- Keeps rain out of the joint between a survey drone's hull and its screwed top cover.
- Datum: the hull's centre, x to the side, y to the rear.
- It lies on a flat ledge. The wall outside the ledge is an ellipse with half axes of 96.8 (x) and 89.8 mm (y); the ledge's inner edge has 92 and 85 mm.
- With the cover screwed down, its flat rim lies 1.4 mm above the ledge.
- Four cover posts, Ø7 mm, stand at x ±56, y ±66.
- At the front the ledge is interrupted by a battery doorway 94.2 mm wide, which isn't sealed.
- The cover is held by four M2 screws in heat-set inserts in the plastic posts, so it can't press hard.
- Outdoors, in rain and sun; the cover comes off for service.
- 250 a year.

Four small screws must close the whole rim, so the seal has to be soft. I take closed-cell EPDM foam sheet 2 mm thick: in the 1.4 mm gap it is squeezed by 30%. Open-cell foam squeezed so little would let the rain soak through, and EPDM stands the sun.

The outline is a band 4.5 mm wide. Its outer edge stays 0.3 mm inside the ledge's wall, so it drops in without curling up, and its inner edge follows the ledge.

Each post takes a bite out of the band, with 0.3 mm of play round the post. About 2 mm of foam is left outside it, so the seal still passes between post and rim.

At the front the band stops 1 mm short of each side of the doorway, and no loose end hangs in the battery's way. The result is one open loop, laid in one go. The sheet has an adhesive back, which holds the loop and its ends on the ledge when the cover comes off.

A laser cuts this outline straight from the sheet, and 250 a year don't call for a punching die.

The model, in FreeCAD:

```python
"""Gasket."""

import FreeCAD as App
import Part
from FreeCAD import Vector

HULL_ROWS = ((-53, 27, 25, 25), (-49.5, 44, 41, 41), (-45, 57, 53, 53), (-40, 68, 63, 63), (-34, 80, 74, 73), (-28, 90, 83, 81), (-21, 97, 93, 87.5),
             (-14, 100, 103, 91), (-7, 101, 114, 92.5), (0, 101.5, 120, 93), (7, 101, 114, 92.5), (14, 100, 103, 92), (22, 98, 91, 91))
RIM_A, RIM_B = HULL_ROWS[-1][1:3]
LEDGE_W = 6
RIM_W = 1.2
GASKET_T, GASKET_PLAY = 2, 0.3  # squeezed to 1.4
COVER_SCREWS = [(x, y) for y in (-66, 66) for x in (-56, 56)]
COVER_POST_D = 7
PACK_W = 93
PACK_PLAY = 0.6
BAY_W = PACK_W + 2 * PACK_PLAY


def face_of(curve):
    return Part.Face(Part.Wire([curve.toShape()]))


def rim_ring(outer, inner, z):
    """A band along the hull's rim, between two insets."""
    centre = Vector(0, 0, z)
    band = face_of(Part.Ellipse(centre, RIM_A - outer, RIM_B - outer))
    return band.cut(face_of(Part.Ellipse(centre, RIM_A - inner, RIM_B - inner)))


def gasket_outline():
    strip = rim_ring(RIM_W + GASKET_PLAY, LEDGE_W, 0)
    for x, y in COVER_SCREWS:
        strip = strip.cut(face_of(Part.Circle(Vector(x, y, 0), Vector(0, 0, 1), COVER_POST_D / 2 + GASKET_PLAY)))
    bay_w = BAY_W + 2
    return strip.cut(Part.makePlane(bay_w, RIM_B, Vector(-bay_w / 2, -1.5 * RIM_B, 0)))


gasket = gasket_outline().extrude(Vector(0, 0, GASKET_T))

result = gasket
Part.show(result)
```
